The pilot of a racing quadcopter tilts the nose camera by hand, from level to 30° up, and it must stay put in flight. Your part holds it and stops it at both ends.

Datum: craft centre on the deck, nose toward -y. Two posts, 3.5 mm across, stand at (±6.6, -32.5). The tilt axis runs across at y = -25, z = 10. The camera case is 14 mm square and 4 mm deep about that axis, with an M2 thread 2.6 mm deep in each side for M2 × 4 cap screws. An 8 mm barrel points forward; the lens ends 11 mm ahead. Boards reach 5.3 mm behind the axis and 6.7 mm below it, and a 10 mm square shield on them reaches 6.6 mm behind. The camera weighs 4.5 g. At full throttle the rotors lift up to 5.2 times the craft's weight.

Blades sweep above z = 14 beyond x = ±10. A circuit board begins at y = -13.5. Expect vibration, and brushes with grass and gate cloth. Quantity: 3,000 a year.

Held by friction, the camera needs no detent: at most 4.5 g acts 11 mm from the axis, under 0.5 mN·m at rest and 5.2 times that, about 2.5 mN·m, at full throttle. With a friction coefficient of 0.3 at a mean radius of 1.5 mm, on both faces of two cheeks, a squeeze of 1.5 N from each screw holds that, and an M2 screw gives many times more. Soft TPU supplies the grip and damps vibration. It is injection moulded, parted at the flat underside, with a side core for each pivot hole.

Two cheeks, 2 mm thick at the axis, touch the case. A 4 mm screw through each leaves 2 mm in the thread and squeezes the cheek. The cheeks end at z = 13.2, under the blades.

Two sleeves 3.5 mm high, bored 3.2 mm, grip the posts, so the cradle needs no screws of its own in the deck.

The floor is 1.5 mm thick and open between the cheeks behind y = -26.5, because at full tilt the boards dip to 1.5 mm above the deck. A rest 7 mm wide rises to z = 6: its top meets the barrel at level, and its back meets the case's lower edge at 30°. A wall 2 mm thick and up to 7.5 mm high runs along each side against knocks, and falls toward the nose.

CAD program (CadQuery, mm):

```python
"""Camera cradle."""

import math
import cadquery as cq

M2_CLEAR = 2.2
DRAFT = 1
POST_D = 3.5
FRONT_POST = (6.6, -32.5)
CAMERA_W = 14
CASE_T = 4
PIVOT_Y = -25
PIVOT_H = 10
BARREL_D = 8
TILT_MOST = 30
CRADLE_T, CRADLE_W, CRADLE_REAR, CRADLE_BEND_Y, CRADLE_BAY_Y = 1.5, 26.6, -21, -24.5, -26.5
CHIN_W, CHIN_Y = 9, -36.5
BUMPER_T, BUMPER_H = 2, 7.5
SLEEVE_D, SLEEVE_H, SLEEVE_BORE = 5.2, 3.5, POST_D - 0.3
CHEEK_T, CHEEK_R = 2, 3.2  # the soft cheeks, squeezed by two screws, hold the tilt
REST_W, REST_T = 7, 1.8
REST_Y = PIVOT_Y - CASE_T / 2 * math.cos(math.radians(TILT_MOST)) - CAMERA_W / 2 * math.sin(math.radians(TILT_MOST))


def arc_middle(along, across):
    """The middle of an arc that sets off straight along and ends at (along, across)."""
    half = math.atan2(across, along)
    radius = along / math.sin(2 * half)
    return radius * math.sin(half), radius * (1 - math.cos(half))


def cradle_side(inset):
    """The outer edge of the cradle's +x half, from the rear to the post's sleeve: rear, bend, arc's middle, end."""
    x = CRADLE_W / 2 - inset
    end = (FRONT_POST[0] + 1.6 - inset / 3, FRONT_POST[1] - 1.3 + inset)
    along, across = arc_middle(CRADLE_BEND_Y - end[1], x - end[0])
    return (x, CRADLE_REAR), (x, CRADLE_BEND_Y), (x - across, CRADLE_BEND_Y - along), end


outer, inner = cradle_side(0), cradle_side(BUMPER_T)
lean, cheek_x = math.tan(math.radians(DRAFT)), CAMERA_W / 2

# floor, with the chin between the posts
chin_end = (CHIN_W / 2, FRONT_POST[1] - 1.3)
chin_x, chin_rise = arc_middle(chin_end[0], chin_end[1] - CHIN_Y)
floor = (
    cq.Workplane("XY")
    .moveTo(0, CHIN_Y)
    .threePointArc((chin_x, CHIN_Y + chin_rise), chin_end)
    .lineTo(*outer[3])
    .threePointArc(outer[2], outer[1])
    .lineTo(*outer[0])
    .lineTo(cheek_x + 0.5, CRADLE_REAR)
    .lineTo(cheek_x + 0.5, CRADLE_BAY_Y)
    .lineTo(0, CRADLE_BAY_Y)
    .close()
    .extrude(CRADLE_T)
)

bumper = (
    cq.Workplane("XY")
    .moveTo(*inner[0])
    .lineTo(*inner[1])
    .threePointArc(inner[2], inner[3])
    .lineTo(*outer[3])
    .threePointArc(outer[2], outer[1])
    .lineTo(*outer[0])
    .close()
    .extrude(BUMPER_H, taper=DRAFT)
)
nose_fall = (  # it falls toward the nose
    cq.Workplane("YZ")
    .polyline([(CHIN_Y, SLEEVE_H - 1), (CRADLE_BAY_Y - 1, BUMPER_H), (CHIN_Y, BUMPER_H)])
    .close()
    .extrude(CRADLE_W)
)
bumper = bumper.cut(nose_fall)

cheek = (
    cq.Workplane("YZ")
    .moveTo(PIVOT_Y + CHEEK_R, PIVOT_H)
    .threePointArc((PIVOT_Y, PIVOT_H + CHEEK_R), (PIVOT_Y - CHEEK_R, PIVOT_H))
    .lineTo(PIVOT_Y - CHEEK_R - 0.6, 0)
    .lineTo(CRADLE_REAR - 0.2, 0)
    .close()
    .extrude(CRADLE_W / 2)
)
cheek_mid = cheek_x + CHEEK_T / 2
foot = (CHEEK_T + PIVOT_H * lean) / 2
tip = foot - 2 * PIVOT_H * math.tan(math.radians(DRAFT / 2))
cheek_taper = (
    cq.Workplane("XZ")
    .polyline([
        (cheek_mid - foot, 0),
        (cheek_mid + foot, 0),
        (cheek_mid + tip, 2 * PIVOT_H),
        (cheek_mid - tip, 2 * PIVOT_H),
    ])
    .close()
    .extrude(-CHIN_Y)
)
cheek = cheek.intersect(cheek_taper)

sleeve = cq.Workplane("XY").moveTo(*FRONT_POST).circle(SLEEVE_D / 2).extrude(SLEEVE_H, taper=DRAFT)
sleeve_bore = cq.Workplane("XY").moveTo(*FRONT_POST).circle(SLEEVE_BORE / 2).extrude(2 * SLEEVE_H)
screw_hole = (
    cq.Workplane("YZ", origin=(cheek_mid, PIVOT_Y, PIVOT_H))
    .circle(M2_CLEAR / 2)
    .extrude(CHEEK_T, both=True)
)

# the rest: its top stops the lens at level, its back stops the case at full tilt
rest = (
    cq.Workplane("XY")
    .center(0, REST_Y + 0.08 - REST_T / 2)
    .rect(REST_W, REST_T)
    .extrude(PIVOT_H - BARREL_D / 2, taper=DRAFT)
)

cradle = (
    floor.union(bumper)
    .union(cheek)
    .union(sleeve)
    .cut(sleeve_bore)
    .cut(screw_hole)
    .mirror("YZ", union=True)
    .union(rest)
)

result = cradle
```
